We need 10,000 rear covers a year for a controller that is clamped in a door. Datum: centre of the board's rear face; x down, y right, z backward.

- It passes a 160x220 opening, corners up to R5. Door face z-4; limit z36.
- Board 153x213; the front's locating ring, 154x214, starts at z-1.6.
- Screws 2.9x9.5, heads 5.5: (±45.7,±97).
- Headers span |x| 67.7–76.3, 12 high. Lower edge: y-82/-49.5/-12/51.7, lengths 22.3/27.4/37.6/78.2. Upper edge: y8.8/70.8, lengths 57.9/42.6. Plugs reach z29.5 and pull backward.
- USB-B socket on the board, shell 12x11, opens backward: (0,96).
- Clips at x±45.7, both ends: neck 5x1.9, head 13 wide and 3 long, rear face z5, entered 2.2 nearer the door. Toes 1.9 thick, 19 apart, z10.5–13.5. Each clip pulls 100N backward.
- Heat 5.5W; IP20; V-0.

The cover must pass the opening yet leave room for plugs beside it. I mould it in flame-retardant ABS with 2 mm walls.

Its rim is 158.6 x 218.6 mm, 0.7 mm a side inside the opening. Behind two terminal ledges the body narrows to 130 mm at the back, so the plugs stand alongside. The back lies 1 mm beyond them.

Each clip seat is a keyhole with two toe slots. These lie across the mould's pull, so each end needs a slide. Two ribs under each hook tie the end wall to the screw shaft, which takes the 100 N to the screw.

Small stops sit 0.1 mm behind the board beside the headers and hold it when a plug is pulled. The right end is sunk 17 mm, which brings the USB opening close to the socket on the board. Twenty-four slots, 14 x 2 mm, let out heat and stay too narrow for a finger.

The part in build123d (millimetres):

```python
"""Rear cover. Here z starts at the cover's back and runs forward to the door, so the board's rear face, the brief's z0, lies at z 30.5.
x and y are the brief's: down and right, seen from the front."""

from math import radians, tan
from build123d import *

LEDGE_Z = 26.5
BOARD_Z = 30.5
SEAM_Z = 35
PLAY = 0.3
RIB = 1.4
RIB_DRAFT = 0.6
DRAFT = 3
BACK, BACK_R, BACK_EDGE = (130, 214.6), 1.5, 0.8
TRAY, TRAY_R, COVER_WALL = (158.6, 218.6), 4.8, 2  # passes a door cutout of 160 x 220, its corners square or up to R5
BAYS = [(-1, 60, 9.3, 15), (1, 50, 17, 5)]  # end, width, depth, slope
BAY_Y = 84
PANELS = [(-1, 45.7, 28.5), (1, 44.5, 33)]  # sunk panels in the ends: end, x, width
PANEL_LOW, PANEL_H, PANEL_R, PANEL_DEPTH = 8.5, 15, 3, 0.4
SLOT, SLOT_PITCH, SLOT_Z = (3, 6), 19, 16.5  # for the clips' toes: width and length, spacing, level of their rear ends
VENT, VENT_X, VENT_PITCH, VENTS = (14, 2), 50, 6, 12
VENT_Y, LABEL, LABEL_DEPTH = -50, (70, 150), 0.3
USB_AT, USB_HOLE = (0, 96), (15, 14)  # USB type B
CLIP_X = PANELS[0][1]
CLIP_Y = 113
CLIP_Z = 25.5
COVER_SCREW_Y = 97
COVER_SCREWS = [(sx * CLIP_X, sy * COVER_SCREW_Y) for sx in (-1, 1) for sy in (-1, 1)]
STOP_IN, STOP_W, TIE_PITCH = 5, 3, 8
SCREW_HOLE = 3.2
SHAFT_D = 7
SHAFT_WALL = 1.5
CLIP_T = 1.9
CLIP_R = 0.5
HOOK_NECK = 5
HOOK_W = 13
CLIP_LIFT = CLIP_T + PLAY
PITCH = 5.08
PIN_X = 71.5
HEADER_IN = 3.8
HEADER_OUT = 4.8
TERMINALS = {  # name: side, y, poles
    "Current": (1, -82, 4), "Data": (1, -49.5, 5), "Contactor": (1, -12, 7), "Voltage": (1, 51.7, 15),
    "Engine": (-1, 8.8, 11), "Sensor": (-1, 70.8, 8),
}
UPRIGHT = (Align.CENTER, Align.MIN)


def level(z):
    return Plane.XY.offset(z)


def grown(size, by):
    return size[0] + 2 * by, size[1] + 2 * by


def cover_body(wall=0.0):
    """The cover's outside, or with a wall the room in it."""
    lean = tan(radians(DRAFT))
    with BuildPart() as body:
        with BuildSketch(level(wall)):
            RectangleRounded(*grown(BACK, -wall + wall * lean), BACK_R - wall / 4)
        extrude(amount=LEDGE_Z, taper=-DRAFT)
        fillet(body.edges().group_by(Axis.Z)[0], BACK_EDGE)
        with BuildSketch(level(SEAM_Z)):
            RectangleRounded(*grown(TRAY, -wall), TRAY_R - wall)
        extrude(amount=LEDGE_Z + wall - SEAM_Z, taper=1)
        for end, width, depth, slope in BAYS:
            with BuildPart(mode=Mode.SUBTRACT) as bay:
                with BuildSketch():
                    with Locations((0, end * (BAY_Y + 20))):
                        RectangleRounded(*grown((width, 40), wall), 5 + wall)
                extrude(amount=depth + wall, taper=slope)
                fillet(bay.edges().group_by(Axis.Z)[-1], 1.5 + wall)
        # screw shafts
        with BuildSketch(level(BOARD_Z - COVER_WALL + wall)):
            with Locations(COVER_SCREWS):
                Circle(SHAFT_D / 2 + (SHAFT_WALL if wall else 0))
        extrude(amount=-BOARD_Z, taper=-1, mode=Mode.SUBTRACT)
        if wall:  # two ribs under each clip's hook tie the end wall to the shaft
            with BuildSketch(level(CLIP_Z)):
                with GridLocations(2 * CLIP_X, COVER_SCREW_Y + CLIP_Y, 2, 2), GridLocations(TIE_PITCH, 0, 2, 1):
                    Rectangle(RIB, CLIP_Y - COVER_SCREW_Y)
            extrude(amount=-CLIP_Z, taper=-RIB_DRAFT, mode=Mode.SUBTRACT)
    return body.part


def end_wall(end):
    """The plane of the cover's left (-1) or right (1) end, facing out, its y rising from the floor."""
    return Plane((0, end * BACK[1] / 2, 0), (-end, 0, 0), (0, end, -tan(radians(DRAFT))))


def terminal_at(name, z=0.0):
    side, y, _ = TERMINALS[name]
    return Location((side * PIN_X, y, z), 90 - 90 * side)


outside, room = cover_body(), cover_body(COVER_WALL)
with BuildPart() as cover:
    add(outside)
    add(room, mode=Mode.SUBTRACT)
    # stops that back the board when a plug is pulled
    with BuildSketch(level(BOARD_Z - 0.1)):
        for name, (_, _, poles) in TERMINALS.items():
            with Locations(terminal_at(name) * Pos(-STOP_IN, 0)), GridLocations(0, (poles - 3) * PITCH, 1, 2):
                Rectangle(RIB, STOP_W)
    extrude(amount=-COVER_WALL, taper=-1)
    # openings for screws, USB and air
    with BuildSketch():
        with Locations(COVER_SCREWS):
            Circle(SCREW_HOLE / 2)
        with Locations(USB_AT):
            RectangleRounded(*USB_HOLE, 1)
        with Locations((0, VENT_Y)), GridLocations(2 * VENT_X, VENT_PITCH, 2, VENTS):
            SlotOverall(*VENT)
    extrude(amount=SEAM_Z, mode=Mode.SUBTRACT)
    # openings for the headers
    with BuildSketch(level(LEDGE_Z)):
        for name, (_, _, poles) in TERMINALS.items():
            with Locations(terminal_at(name) * Pos((HEADER_OUT - HEADER_IN) / 2, 0)):
                Rectangle(*grown((HEADER_IN + HEADER_OUT, poles * PITCH + 2), PLAY))
    extrude(amount=SEAM_Z - LEDGE_Z, mode=Mode.SUBTRACT)
    with BuildSketch():
        RectangleRounded(*grown(LABEL, 0.5), 2.5)
    extrude(amount=LABEL_DEPTH, mode=Mode.SUBTRACT)
    for end, x, width in PANELS:
        with BuildSketch(end_wall(end)):
            with Locations((0, PANEL_LOW + PANEL_H / 2)), GridLocations(2 * x, 0, 2, 1):
                RectangleRounded(width, PANEL_H, PANEL_R)
        extrude(amount=PANEL_DEPTH, dir=(0, end, 0), both=True, mode=Mode.SUBTRACT)
    # each clip's seat: two slots for its toes, and above them a keyhole for its hook
    for end in (-1, 1):
        with BuildSketch(Plane.XZ.offset(-end * TRAY[1] / 2)):
            with GridLocations(2 * CLIP_X, 0, 2, 1):
                with Locations((-SLOT_PITCH / 2, SLOT_Z), (SLOT_PITCH / 2, SLOT_Z)):
                    Rectangle(*SLOT, align=UPRIGHT)
                with Locations((0, CLIP_Z)):
                    Rectangle(HOOK_NECK + 2 * CLIP_R, CLIP_T, align=UPRIGHT)
                with Locations((0, CLIP_Z + CLIP_T)):
                    Rectangle(HOOK_W + 2 * CLIP_R, CLIP_LIFT, align=UPRIGHT)
        extrude(amount=end * 2 * COVER_WALL, mode=Mode.SUBTRACT)

result = cover.part
```
